We need the front window of a robot vacuum cleaner, 50,000 a year. An infrared sensor looks out through it, and two charging contacts pass through it.

Datum: centre of the outer face, x sideways, y up, depth inward. The outer face follows a wall of 159.7 mm radius about a vertical axis.

- The surrounding rubber band is 2.9 mm thick. Its opening is 68.4 x 16.4 mm with round ends, widened to 6.8 mm diameter round each contact.
- Behind it stands a plastic wall with a 36 x 9 mm opening for the sensor. The window is glued to this wall.
- The contacts are 4 mm in diameter, at y +9 and -9, and slide 2.2 mm. Their barrels have 6.4 mm flanges with the front at depth 3.0. These must not come forward.
- The sensor board has 2.4 mm holes at x +12 and -12. Its front lies at depth 9. A 15.2 x 6.2 mm hood stands on it, up to depth 3.15.

It meets furniture, dust and damp cloths. Visible light should not reach the sensor.

The window must pass infrared, stop visible light and survive knocks, so it is dark red polycarbonate, moulded in a polished tool.

The plate is 68 x 16 mm, which leaves 0.2 mm to the band all round. It is 2.9 mm thick, flush with the band on both faces, and its ends give a broad seat on the wall behind.

The contacts sit at 9 mm, but the plate ends at 8 mm. Two collars of 6.4 mm diameter therefore grow out of its edges and stand 0.6 mm proud. Their 4.3 mm bores leave 0.15 mm round each contact. The flanges are wider than the bores, so the collars hold the barrels in.

Two bosses reach back to depth 9 and carry the sensor board. They are 4.4 mm across at the end, so 19.6 mm stays free between them for the 15.2 mm hood. Their 1.75 mm pilot holes take 2.2 mm thread-forming screws and stop at depth 3, which leaves the outer face whole.

The model, in FreeCAD:

```python
"""Dock window. The origin is the centre of the outer face; x is sideways, y up, and z points outward, so depth is -z."""

import FreeCAD as App
import Part
from FreeCAD import Vector
from math import radians, tan

DRAFT = 0.75
SLOPE = tan(radians(DRAFT))
SMALL_PILOT = 1.75
R = 160
SKIRT = 19.5
BAND = 2.9
MID_Z = 45
WINDOW_W = 68
WINDOW_H = 16
DOCK_PITCH = 18
DOCK_COLLAR = 3.2
DOCK_SEAT = 0.6
DOCK_D = 4
SENSOR_HOLES = 24
SENSOR_DEPTH = 9


def discs(r, places, z0, z1):
    """Upright cylinders from z0 to z1."""
    return [Part.makeCylinder(r, z1 - z0, Vector(x, y, z0)) for x, y in places]


def bosses(places, d, top, foot):
    """Round bosses, d across at their free end."""
    h = foot - top
    return [Part.makeCone(d / 2, d / 2 + h * SLOPE, h, Vector(x, y, top)) for x, y in places]


def holes(places, d, z0, z1):
    return discs(d / 2, places, z0, z1)


def slot(w, h, z0, z1):
    """An upright slot, w by h overall, from z0 to z1."""
    r = h / 2
    x = w / 2 - r
    a, b = Vector(-x, -r, z0), Vector(x, -r, z0)
    c, d = Vector(x, r, z0), Vector(-x, r, z0)
    wire = Part.Wire([
        Part.LineSegment(a, b).toShape(),
        Part.Arc(b, Vector(x + r, 0, z0), c).toShape(),
        Part.LineSegment(c, d).toShape(),
        Part.Arc(d, Vector(-x - r, 0, z0), a).toShape(),
    ])
    return Part.Face(wire).extrude(Vector(0, 0, z1 - z0))


def wall_r(z, inset=0):
    return R - inset - (z - SKIRT) * SLOPE


def barrel(z, inset):
    """The side wall near a place on it, in that place's axes."""
    return Part.makeCylinder(wall_r(z, inset), 80, Vector(0, -40, -wall_r(z)), Vector(0, 1, 0))


SENSOR_SCREWS = [(SENSOR_HOLES / 2, 0), (-SENSOR_HOLES / 2, 0)]
DOCK_PINS = [(0, DOCK_PITCH / 2), (0, -DOCK_PITCH / 2)]


def make_window():
    window = slot(WINDOW_W, WINDOW_H, -10, 1)
    window = window.common(barrel(MID_Z, 0))
    window = window.cut(barrel(MID_Z, BAND))
    window = window.fuse(bosses(SENSOR_SCREWS, 4.4, -SENSOR_DEPTH, -2)).removeSplitter()
    return window.cut(holes(SENSOR_SCREWS, SMALL_PILOT, -SENSOR_DEPTH, -3))


window = make_window()
collars = [c.cut(barrel(MID_Z, BAND)) for c in discs(DOCK_COLLAR, DOCK_PINS, -4, DOCK_SEAT)]
window = window.fuse(collars).removeSplitter()
window = window.cut(holes(DOCK_PINS, DOCK_D + 0.3, -4, 1))

result = window.removeSplitter()
Part.show(result)
```
